- Ten a year, for a boat that drops 400 g portions of fish feed through its deck.
- The piece lines the deck's opening, keeps feed and wet dust off the wood's cut edge, and guides the pellets clear of the deck's underside.
- Datum: middle of the opening, on the deck's top face.
- Opening: 151 mm across the boat, 193 mm along it, corner radius 10.5 mm, in a 6 mm deck.
- A tipping bucket, 130 mm wide, turns about a cross axis 20 mm aft and 79 mm up. Its lip sweeps a radius of 79 mm, so it dips to deck level.
- A rail stands 106 mm ahead of the datum, and the scale's base begins 104.5 mm behind it.
- The loaded waterline is about 70 mm below the deck's underside.
- Environment: splash, sun, feed dust. The only load is falling pellets.

Pellets weigh almost nothing here, so the shape follows the opening and the bucket. I sinter it in PA12: a thin rectangular duct with a flange is one piece that way, and ten a year don't pay for a mould.

The tube is 150 × 192 mm outside, which leaves 0.5 mm a side for glue in the opening. Walls of 2 mm leave 146 mm clear across, 8 mm beside each side of the bucket as its lip passes. The tube hangs 30 mm below the deck's top, so feed leaves 24 mm under the wood and still well above the water.

A flange 2 mm thick and 6 mm wide covers the cut edge and sets the height. It ends 102 mm from the middle, short of both the rail and the scale's base. The outer lower edge has a 0.8 mm chamfer to help it into the hole.

The model, in FreeCAD:

```python
"""Chute."""

import FreeCAD as App
import Part
from FreeCAD import Vector

CHUTE_W = 150
CHUTE_L = 192
CHUTE_R = 10
CHUTE_H = 30
CHUTE_WALL = 2
CHUTE_FLANGE = 6


def rounded_box(width, length, radius, z, height):
    """Box centred on the Z axis, with rounded upright edges."""
    box = Part.makeBox(width, length, height, Vector(-width / 2, -length / 2, z))
    upright = [e for e in box.Edges if e.BoundBox.ZLength > height / 2]
    return box.makeFillet(radius, upright)


flange = rounded_box(
    CHUTE_W + 2 * CHUTE_FLANGE, CHUTE_L + 2 * CHUTE_FLANGE, CHUTE_R + CHUTE_FLANGE, 0, CHUTE_WALL
)

body = rounded_box(CHUTE_W, CHUTE_L, CHUTE_R, -CHUTE_H, CHUTE_H)
bottom_edges = [e for e in body.Edges if e.CenterOfMass.z < -CHUTE_H + 0.01]
body = body.makeChamfer(0.8, bottom_edges)

opening = rounded_box(
    CHUTE_W - 2 * CHUTE_WALL, CHUTE_L - 2 * CHUTE_WALL, CHUTE_R - CHUTE_WALL, -CHUTE_H, 2 * CHUTE_H
)

chute = flange.fuse(body).removeSplitter().cut(opening).removeSplitter()

result = chute
Part.show(result)
```
